On top of a robot's table lies a plate that the customer's product nest is built on. He takes it off by hand and puts another in its place. 20 a year are delivered with the machine.

The table is 170 mm along x and 168 across, flat, with the datum at its centre. It has M5 threads at ±50, ±50. Two 4 mm pins, at x = 0, y = -35 and y = 20, stand 10 mm out of it. The first is round; the second is a diamond pin, 3.97 mm across x and relieved along y, with lands 1.1 mm wide. At the middle of each long side, y = ±84, a notch of 24 x 12 mm lets a fingertip under your plate.

The plate is usually raised at one side first and may tilt 4° before it is off the pins; it must not jam. It carries up to 11 kg, spread over the table, and the nest needs a smooth upper face.

The table supports this plate nearly everywhere, so it needs no stiffness of its own. The M5 countersunk heads are 3.1 mm deep, which makes it 4 mm thick. The outline matches the table, and so the plate covers the finger notches and can be lifted there.

A plain 4 mm hole would bind on its pin as soon as the plate tilts. I bore it 4.1 mm and leave only the top 1 mm at that size; the 3 mm below are opened to 6 mm. A play of 0.1 over 1 mm allows a little more than 4°. When the plate is raised at a long side, 4° also brings the two holes, 55 mm apart, 0.13 mm closer together as the pins see them. Two round pins would jam there; the diamond pin still has 0.17 mm to either side along y.

The pins are not symmetrical about the centre, so the plate fits only one way round. They stand 6 mm above it and can locate the nest as well.

It is milled from 6061 flat bar in two set-ups. The anodised coat takes the wear of changing.

The model, in FreeCAD:

```python
"""Fixture plate."""

import FreeCAD as App
import Part
from FreeCAD import Vector

UP = Vector(0, 0, 1)
DOWN = Vector(0, 0, -1)
BOTH = (-1, 1)
CLEAR = {3: 3.4, 4: 4.5, 5: 5.5, 6: 6.6, 8: 9}
TABLE_W = 168
TABLE_L = 170
FIXTURE_T = 4
PIN_HOLE = 4.1
PIN_LAND = 1
PIN_RELIEF = 6
FIXTURE_SCREWS, FIXTURE_DOWELS = [(a * 50, b * 50) for a in BOTH for b in BOTH], [(0, -35), (0, 20)]


def on_z(points, z):
    return [Vector(x, y, z) for x, y in points]


def block(w, h, t, r):
    """A rectangle, with corners of radius r, extruded along z."""
    box = Part.makeBox(w, h, t, Vector(-w / 2, -h / 2, 0))
    return box.makeFillet(r, [e for e in box.Edges if e.BoundBox.ZLength > t / 2])


def holes(shape, points, way, d, depth):
    return shape.cut([Part.makeCylinder(d / 2, depth, p, way) for p in points])


def countersunk(shape, points, way, m, depth):
    """For ISO 10642 heads."""
    shape = holes(shape, points, way, CLEAR[m], depth)
    return shape.cut([Part.makeCone(1.12 * m, m / 2, 0.62 * m, p, way) for p in points])


plate = block(TABLE_L, TABLE_W, FIXTURE_T, r=3)
plate = countersunk(plate, on_z(FIXTURE_SCREWS, FIXTURE_T), DOWN, 5, FIXTURE_T)
plate = holes(plate, on_z(FIXTURE_DOWELS, 0), UP, PIN_HOLE, FIXTURE_T)
plate = holes(plate, on_z(FIXTURE_DOWELS, 0), UP, PIN_RELIEF, FIXTURE_T - PIN_LAND)

result = plate.removeSplitter()
Part.show(result)
```
